A swinging arm folds the side flap of a cardboard case by 90°. Its shaft is the datum: 20 mm, upright, with a 6 mm key to DIN 6885 and up to 17 Nm of torque. The flap's crease is 225 mm from the shaft toward the case and 100 or 138 mm to the side. The open flap is 175 long and points back, so its free edge ends 50 mm short of the shaft's line. The arm must push on the flap's far face. It carries an upright finger plate, 12 mm thick and 56 long, on one M6 screw 212 mm from the shaft; the plate points 44 mm ahead of the screw. The finger starts straight out to the side and ends toward the case. We need 80 a year, and a light arm stops more gently.

A straight arm would cut through the flap, because the shaft stands on one side of it and the finger works on the other. So the arm is a sickle. It runs out to a knee at 190 mm radius, 50° behind the finger, and then forward to the finger's screw at 212. When the finger first touches the nearer flap, the shank still passes about 25 mm from the flap's free edge.

I laser-cut it from 20 mm aluminium plate, which keeps the swinging mass low and needs no tooling. The thickness comes from the hub: the key's straight flank bears over 16 mm, and 1,700 N on its 2.5 mm height gives 43 MPa. The hub is 44 mm wide, so an M8 set screw has 12 mm of wall. The outer limb is 56 wide, like the finger's plate, and the inner corner is rounded to 20 mm. The bore is reamed and its keyway broached.

The limb's end is cut flat at 218 mm, flush with the finger's outer face, which leaves 7 mm to the case. A full round end would reach 212 + 28 = 240 mm from the shaft, but the case's end is only 225 mm away. So the closed arm would stand 15 mm inside the case, and catch its edge when the case moves on with the flap still held. The cut leaves 2.7 mm of plate outside the hole for the finger's screw, and the screw's 10 mm head still sits wholly on the plate.

Two holes are drilled after the laser: 6.6 mm through the plate for the finger's screw, 212 mm from the shaft, and a tapped M8 through the hub's wall for the set screw, without which the arm could slide along its shaft. The M8 hole lies at mid-thickness, 90° from the keyway, on the side toward which the arm swings.

The part in CadQuery (millimetres):

```python
"""Tucker arm."""

from math import cos, radians, sin, sqrt
import cadquery as cq

# From the shaft's axis at mid-thickness; x: to the finger's screw, y: the way the arm swings, z: along the shaft
Z = cq.Vector(0, 0, 1)
KEYS = {20: (6, 6, 3.5)}  # DIN 6885: width, height, depth in the shaft
LEAD_IN = 0.8  # chamfer at the mouth of a bore
TUCKER_ARM = 212
TUCKER_KNEE, TUCKER_LAG = 190, 50  # the knee's radius, and its degrees behind the finger
TUCKER_FINGER = (56, 140, 12)  # a pointed folding plate: length, height, thickness
LEVER_T = 20
HUB_D, BORE_D = 44, 20


def xy(point):
    return point.toTuple()[:2]


def make_tucker_arm():
    # Reaches round a side flap's edge and carries the finger that folds it
    hub_r, arm_r = HUB_D / 2, TUCKER_FINGER[0] / 2
    way = cq.Vector(cos(radians(TUCKER_LAG)), -sin(radians(TUCKER_LAG)), 0)
    knee, tip = way * TUCKER_KNEE, cq.Vector(TUCKER_ARM, 0, 0)

    # Square to the two tangents of the hub and the knee
    lean = (hub_r - arm_r) / TUCKER_KNEE
    inner = way * lean + Z.cross(way) * sqrt(1 - lean**2)
    outer = way * lean - Z.cross(way) * sqrt(1 - lean**2)

    # The inner corner, where the hub's tangent meets the side of the forearm
    along = (tip - knee).normalized()
    side = Z.cross(along)
    corner = knee + side * arm_r + along * (arm_r * (1 - side.dot(inner)) / along.dot(inner))

    arm = (
        cq.Workplane("XY", origin=(0, 0, -LEVER_T / 2))
        .moveTo(*xy(inner * hub_r))
        .lineTo(*xy(corner))
        .lineTo(*xy(tip + side * arm_r))
        .threePointArc(xy(tip + along * arm_r), xy(tip - side * arm_r))
        .lineTo(*xy(knee - side * arm_r))
        .threePointArc((knee.x, knee.y - arm_r), xy(knee + outer * arm_r))
        .lineTo(*xy(outer * hub_r))
        .threePointArc(xy(way * -hub_r), xy(inner * hub_r))
        .close()
        .extrude(LEVER_T)
        .edges("|Z")
        .edges(cq.selectors.NearestToPointSelector((corner.x, corner.y, 0)))
        .fillet(20)
    )

    # The end is flat, flush with the finger's outer face, so that the closed arm clears the case
    end = cq.Workplane("XY").box(
        TUCKER_FINGER[0], 2 * TUCKER_FINGER[0], 2 * LEVER_T, centered=(False, True, True)
    )
    arm = arm.cut(end.translate((TUCKER_ARM + TUCKER_FINGER[2] / 2, 0, 0)))

    # The hub's bore with its keyway, DIN 6885
    bore = cq.Workplane("XY", origin=(0, 0, -LEVER_T)).circle(BORE_D / 2).extrude(2 * LEVER_T)
    arm = arm.cut(bore).edges("%CIRCLE").edges(cq.selectors.RadiusNthSelector(0)).chamfer(LEAD_IN)
    width, height, depth = KEYS[BORE_D]
    keyway = cq.Workplane("XY").box(
        BORE_D / 2 + height - depth + 0.2, width, 2 * LEVER_T, centered=(False, True, True)
    )
    arm = arm.cut(keyway)

    # The finger's M6 screw
    finger_screw = (
        cq.Workplane("XY", origin=(TUCKER_ARM, 0, -LEVER_T)).circle(6.6 / 2).extrude(2 * LEVER_T)
    )
    # M8 set screw, through the hub's wall into the bore; drawn at its thread's outside diameter
    set_screw = cq.Workplane("XZ", origin=(0, hub_r, 0)).circle(8 / 2).extrude(14.7)
    return arm.cut(finger_screw).cut(set_screw)


result = make_tucker_arm()
```
